An aluminium motor housing that stands in sea water needs its dry front end closed, with the front shaft bearing held true and a speed controller mounted and cooled. From the housing's front face, its bore is 52 mm, and the leg of the craft lies 5 mm ahead; in that gap an O-ring of 72 mm bore has to be centred. The bearing is 24 × 7 mm and sits 2.5 to 9.5 mm inside the bore, pushed forward with 170 N. Four M3 threads in the face lie at (±27.2, ±14.9) mm; the controller has M3 screws at (±19, 0), and three 3.5 mm motor leads in rubber sleeves with a 1.2 mm wall pass at 18.5 mm above the axis, 7.5 mm apart. Salt water must stay out if the outer seal fails. Plan on 2,000 a year.

The controller's heat has to reach the wet housing, so the cap is aluminium, 6061-T6. At 2,000 a year turning from bar needs no casting tool, and it cuts spigot, seal groove and bearing seat in one chucking, which keeps the bearing true to the bore.

The spigot is 51.95 mm in the 52 mm bore. Its groove, 48.8 mm at the bottom, squeezes a 2 mm O-ring to 1.6 mm as the second barrier. The bearing presses into its seat and pushes forward on a shoulder; 170 N shared by four M3 screws is 43 N each.

The flange is 72 mm across, which centres the outer O-ring, and 3.5 mm thick, which leaves 1.5 mm to the leg. Countersunk screws keep it flush. The controller's threads are blind, so they open no leak. The lead holes are 5.5 mm, and squeeze the sleeves' rubber to a 1 mm wall.

The model, in CadQuery:

```python
"""Motor cap. Carries the front bearing, which takes the thrust, and the speed controller.

z = 0 is the end of the craft's leg, and z runs aft into the motor housing, whose front face is at z = 5; y points up.
"""

import math
import cadquery as cq

RING_T = 5
POSTS = (80, 44)
STATOR_D = 52
BEARING_D = 24
BEARING_W = 7
BEARING_RELIEF_D = 18
FRONT_BEARING_Z = 7.5
CAP_D, CAP_T, CAP_SCREW_R, CAP_GROOVE = 72, 3.5, 31, (48.8, 8.5, 2.7)    # groove for an O-ring 48 x 2: diameter, z, width
ESC_SCREW_X = 19
PHASE_Y, PHASE_PITCH, PHASE_D = 18.5, 7.5, 3.5
FLANGE_Z = RING_T
CAP_END = FRONT_BEARING_Z + BEARING_W
M3_HOLE_D, COUNTERSINK_D = 3.4, 6.72        # for ISO 10642 M3


def tan(degrees):
    return math.tan(math.radians(degrees))


def corners(length, width):
    return [(a * length / 2, b * width / 2) for a, b in ((1, 1), (-1, 1), (-1, -1), (1, -1))]


def half_section(*points):
    """The sketch of a round piece from points (radius, z), to revolve about Z."""
    return cq.Workplane("XZ").polyline(points).close()


POST_HOLES = corners(*POSTS)
CAP_HOLES = [(x * CAP_SCREW_R / math.hypot(x, y), y * CAP_SCREW_R / math.hypot(x, y)) for x, y in POST_HOLES]
ESC_HOLES = [(ESC_SCREW_X, 0), (-ESC_SCREW_X, 0)]
PHASE_HOLES = [(k * PHASE_PITCH, PHASE_Y) for k in (-1, 0, 1)]
FRONT_SEAT_R = (BEARING_D - 0.012) / 2
CAP_TAP = (6, 8)


def tapped(diameter, pitch, depths):
    """A blind tapped hole down from z = 0, with its drill's point."""
    core, (thread, drill) = (diameter - pitch) / 2, depths
    return half_section(
        (0, 0), (diameter / 2, 0), (diameter / 2, -thread), (core, -thread), (core, -drill), (0, -drill - core * tan(31))
    ).revolve(360, (0, 0, 0), (0, 1, 0)).val()


CAP_Z, CAP_SPIGOT_R, PHASE_HOLE_D = FLANGE_Z - CAP_T, STATOR_D / 2 - 0.025, PHASE_D + 2
CAP_OUTSIDE = [(CAP_SPIGOT_R - 0.5, CAP_END), (CAP_SPIGOT_R, CAP_END - 0.5), (CAP_SPIGOT_R, FLANGE_Z), (CAP_D / 2, FLANGE_Z), (CAP_D / 2, CAP_Z)]
CAP_BORE = [(FRONT_SEAT_R + 0.5, CAP_END), (FRONT_SEAT_R, CAP_END - 0.5), (FRONT_SEAT_R, FRONT_BEARING_Z),
            (BEARING_RELIEF_D / 2, FRONT_BEARING_Z), (BEARING_RELIEF_D / 2, FRONT_BEARING_Z - 2)]

(groove_d, groove_z, groove_w), blind_hole = CAP_GROOVE, tapped(3, 0.5, CAP_TAP)
cap = half_section(*CAP_OUTSIDE, (0, CAP_Z), (0, CAP_BORE[-1][1]), *CAP_BORE[::-1]).revolve(360, (0, 0, 0), (0, 1, 0))
groove = half_section(
    (groove_d / 2, groove_z), (STATOR_D, groove_z), (STATOR_D, groove_z + groove_w), (groove_d / 2, groove_z + groove_w)
).revolve(360, (0, 0, 0), (0, 1, 0))
phase_holes = cq.Workplane("XY", origin=(0, 0, CAP_Z)).pushPoints(PHASE_HOLES).circle(PHASE_HOLE_D / 2).extrude(CAP_END)

result = (
    cap.cut(groove)
    .faces("<Z").workplane(origin=(0, 0, CAP_Z))
    .pushPoints(CAP_HOLES).cskHole(M3_HOLE_D, COUNTERSINK_D, 90)
    .faces("<Z").workplane(origin=(0, 0, CAP_Z))
    .pushPoints(ESC_HOLES).cutEach(lambda loc: blind_hole.moved(loc), True)
    .cut(phase_holes)
)
```
